A toy-sized walking mechanism turns on this shaft, which takes up to 17 N·mm from a pinion and passes it to a crank at each end. Along its axis, from the middle: it runs in 2.62 mm holes in two plates, at ±5.5 to ±6 mm. The pinion has a 2.5 mm bore, must sit from +1.5 to +5.3 mm and may not slip. Each crank starts at ±6.3 mm with a blind bore, 2.2 mm across and 3 mm deep, with one flat 0.72 mm from its axis, on the crank pin's side; the cranks must end up exactly half a turn apart. Each leg pushes its crank with up to 8.5 N, at ±10.5 mm, when it alone is held and takes the whole torque at the crank's throw of 2 mm. A coiled spring leaves only 1.45 mm of radius between −5.1 and +0.9 mm. The build is 30,000 a year, oiled once.

Everything sits on this shaft by force fit, so it needs stops and grip but no loose parts. I head it from C10C wire: a 2.5 mm shaft, 18.6 mm long, with an upset collar.

The collar is 3.6 mm across and lies from 1.0 to 1.5 mm. There it stops the pinion in the right place and, as drawn, misses the spring by 0.1 mm. The shaft can slide 0.3 mm that way before a crank meets its plate, so the collar may brush the spring when that is run down and at its widest; wound, the spring draws in clear of it. The pinion's seat is knurled to 2.56 mm, 0.06 mm over its bore.

The ends are knurled to 2.26 mm for the cranks and reach 9.3 mm, the floor of the blind bores, which ends the press stroke. Each end has one flat, 0.7 mm from the axis, on opposite sides. The cranks then fit only half a turn apart.

The flatted end is the weakest section. Taken as a 1.8 mm round, it bends at 8.5 × 4.2/0.57 = 63 MPa, which soft steel bears easily.

CAD program (FreeCAD, mm):

```python
"""Crankshaft. The pinion is pressed over a knurl up to the collar. Each knurled end has one flat, on opposite sides, so the cranks only go on half a turn apart."""

import FreeCAD as App
import Part
from FreeCAD import Vector

MAIN_T = 0.8
MAIN_X = 4.2
DISC_X = 3.85
HUB_HEAD_H = 0.4
WHEEL_T = 0.6
WHEEL_X = 2.5
SHAFT_D = 2.5
COLLAR_D = 3.6
COLLAR_W = 0.5
PRESS = 0.06
LEAD_IN = 0.3
CRANK_X = (6.3, 10.1)
CRANK_BORE_D = 2.2
CRANK_BORE_L = 3
CRANK_FLAT = 0.7


def turned(corners):
    """A solid of revolution about z from an outline of (radius, height)."""
    points = [Vector(r, 0, z) for r, z in corners]
    face = Part.Face(Part.makePolygon(points + points[:1]))
    return face.revolve(Vector(0, 0, 0), Vector(0, 0, 1), 360)


def shaft_profile(steps):
    """Radius and place of each corner, from one end of the axis round to the other."""
    corners = []
    for d, start, end, (first, last) in steps:
        corners += [(d / 2 - first, start)] * bool(first) + [(d / 2, start + first), (d / 2, end - last)] + [(d / 2 - last, end)] * bool(last)
    return [(0, steps[0][1]), *corners, (0, steps[-1][2])]


def shaft(steps):
    return turned(shaft_profile(steps))


SEAT_X = (DISC_X, MAIN_X + MAIN_T)
HUB_X, CRANKSHAFT_END, CRANKSHAFT_NECK = WHEEL_X - WHEEL_T - HUB_HEAD_H, CRANK_X[0] + CRANK_BORE_L, CRANK_X[0] - 0.1
# Each length of the shaft: diameter, start, end, and the chamfers at its start and its end
CRANKSHAFT_STEPS = [
    (CRANK_BORE_D + PRESS, -CRANKSHAFT_END, -CRANKSHAFT_NECK, (LEAD_IN, 0)),
    (SHAFT_D, -CRANKSHAFT_NECK, HUB_X - COLLAR_W, (0.1, 0)),
    (COLLAR_D, HUB_X - COLLAR_W, HUB_X, (0, 0)),
    (SHAFT_D + PRESS, HUB_X, SEAT_X[1], (0, 0)),
    (SHAFT_D, SEAT_X[1], CRANKSHAFT_NECK, (0, 0.1)),
    (CRANK_BORE_D + PRESS, CRANKSHAFT_NECK, CRANKSHAFT_END, (0, LEAD_IN)),
]

crankshaft = shaft(CRANKSHAFT_STEPS)
for side in (-1, 1):
    x = side * (CRANK_FLAT + SHAFT_D / 2)
    z = side * (CRANKSHAFT_NECK + CRANK_BORE_L)
    corner = Vector(x - SHAFT_D / 2, -SHAFT_D, z - CRANK_BORE_L)
    crankshaft = crankshaft.cut(Part.makeBox(SHAFT_D, 2 * SHAFT_D, 2 * CRANK_BORE_L, corner))

result = crankshaft.removeSplitter()
Part.show(result)
```
